- Carries a small servo motor in a robot's wrist fork and lets a fitter tension its belt.
- Datum: the motor's axis, with x along the belt. The driven axis is 160 mm away.
- Motor: 60 mm square flange, 7 mm thick, with a pilot of Ø50 × 3 mm and four holes for M5 on Ø70, at 45°. It hangs inward, through an opening 75 mm long in x and 64 wide.
- Fork: a flat round seat of Ø100 about the motor's axis, with four M4 threads at x ±10, y ±38. The seat is sunk 3 mm into the floor round it, so a step of 3 mm rises at radius 50, and a wall at 52.
- Adjustment: ±2 mm along x.
- Load: about 110 N of belt pull at peak, plus its tension.
- The room is closed and dry.
- One per arm, 1,500 a year.

The motor must slide along the belt and then stay put, so the plate bridges the opening and is clamped on both sides of it. It is 88 mm across, against an opening of 64, and 60 mm along the belt.

The fork's four M4 screws pass through slots that allow 2 mm each way. They run along x, so the belt's tension does not turn the motor. The corners are cut off: a full corner would reach 53 mm from the axis and hit the step at 50, while the cut ones stay within 48 even at the end of travel.

A hole of 50.4 mm takes the motor's pilot. Four M5 threads around it hold the flange, so no nuts are needed in the closed room. For those threads the plate is 6 mm thick, which is also stiff enough for the belt. It is laser-cut S235, tapped in a jig and zinc plated.

The model, in CadQuery:

```python
"""J5 motor plate."""

import cadquery as cq

CLEARANCE = {3: 3.4, 4: 4.5, 5: 5.5, 6: 6.6, 8: 9, 10: 11, 12: 13.5, 16: 18}


def corners(wide, high):
    return [(i * wide / 2, j * high / 2) for i, j in ((1, 1), (-1, 1), (-1, -1), (1, -1))]


J4_MOTOR_PILOT = 50
J4_MOTOR_CIRCLE = 70
J4_MOTOR_SCREW = 5
MOTOR_PLATE_THICK = 6
MOTOR_PLATE_HOLES = corners(20, 76)
BELT_TRAVEL = 2
J5_PLATE_SCREW = 4

quarter = [(30, 29), (17, 44)]
half = quarter + [(-x, y) for x, y in quarter[::-1]]
slot_wide = CLEARANCE[J5_PLATE_SCREW]

plate = (
    cq.Workplane("XY")
    .polyline(half + [(x, -y) for x, y in half[::-1]])
    .close()
    .extrude(MOTOR_PLATE_THICK)
    .edges("|Z")
    .fillet(3)
)
plate = plate.cut(
    cq.Workplane("XY").circle((J4_MOTOR_PILOT + 0.4) / 2).extrude(MOTOR_PLATE_THICK)
)
plate = plate.cut(
    cq.Workplane("XY")
    .polarArray(J4_MOTOR_CIRCLE / 2, 45, 360, 4)
    .circle(J4_MOTOR_SCREW / 2)
    .extrude(MOTOR_PLATE_THICK)
)
plate = plate.cut(
    cq.Workplane("XY")
    .pushPoints(MOTOR_PLATE_HOLES)
    .slot2D(2 * BELT_TRAVEL + slot_wide, slot_wide)
    .extrude(MOTOR_PLATE_THICK)
)

result = plate
```
